A 7.5 mm tether enters a dry housing through its 12 mm thick aluminium end cap, and this fitting must seal both the hole and the cable against 3.0 MPa of sea water. The cap's hole is 12.2 mm; round it, on the wet side, lies a recess 16.2 mm wide and 1.15 mm deep for an O-ring of 1.5 mm cord. Neighbouring fittings have heads 17 mm across and stand 18.5 mm away, centre to centre. The cable's jacket has to end inside the fitting, sealed in epoxy, while two thin cores, 2 mm across together, go on into the housing. The tether is anchored elsewhere and puts no pull on it. Quantity: 50 a year.

I turn it from 6061-T6, the same metal as the cap, so the two do not corrode each other, and hard anodise it.

The shank is M12 × 1 and 19 mm long, enough for the 12 mm cap and a 4 mm nut inside. The head is 19 mm across. It covers the recess and still clears the neighbours by 0.5 mm. Closed metal to metal, the recess squeezes the O-ring by 0.35 of 1.5 mm, or 23%. Pressure pushes the head inward with about 620 N, and the rim beyond the recess carries that at about 12 MPa.

The head is 18 mm long to hold a potting cup 12 mm wide and 12 mm deep, where the jacket ends and epoxy closes round each core. The bore behind is 7.7 mm, 0.2 mm over the cable, with its inner edge eased. Two flats at 17 mm on the outer 8 mm take a spanner. With only 0.5 mm between the heads, its jaws can't get in once neighbours stand all round, so the fittings go into the cap from its middle outward, and each is held from its open side while its nut is tightened.

CAD program (CadQuery, mm):

```python
"""Tether penetrator."""

import cadquery as cq

SIDES = (-1, 1)  # the two spanner flats
TETHER = 7.5
HEAD_L = 18
SHANK_L = 19
FLATS_L = 8
CUP_L = 12
ENTRY_FLATS = {10: 14, 12: 17}
ENTRY_PLAY, ENTRY_EASE = 0.2, 0.4  # a bore over its cable; its far edge is eased
HEAD_OVER = 7

size = 12
head = HEAD_L
cable = TETHER

shank = (
    cq.Workplane("XY")
    .circle(size / 2)
    .extrude(-SHANK_L)
    .faces("<Z")
    .edges()
    .chamfer(0.7)
)

flats = (
    cq.Workplane("XY", origin=(0, 0, head))
    .pushPoints([(0, s * (ENTRY_FLATS[size] + size) / 2) for s in SIDES])
    .rect(2 * size, size)
    .extrude(-FLATS_L)
)

result = (
    cq.Workplane("XY")
    .circle((size + HEAD_OVER) / 2)
    .extrude(head)
    .edges("%CIRCLE")
    .chamfer(0.4)
    .union(shank)
    .cut(flats)
    .faces(">Z")
    .workplane(origin=(0, 0, head))
    .cboreHole(cable + ENTRY_PLAY, size, CUP_L)
    .faces("<Z")
    .edges(cq.selectors.RadiusNthSelector(0))
    .chamfer(ENTRY_EASE)
)
```
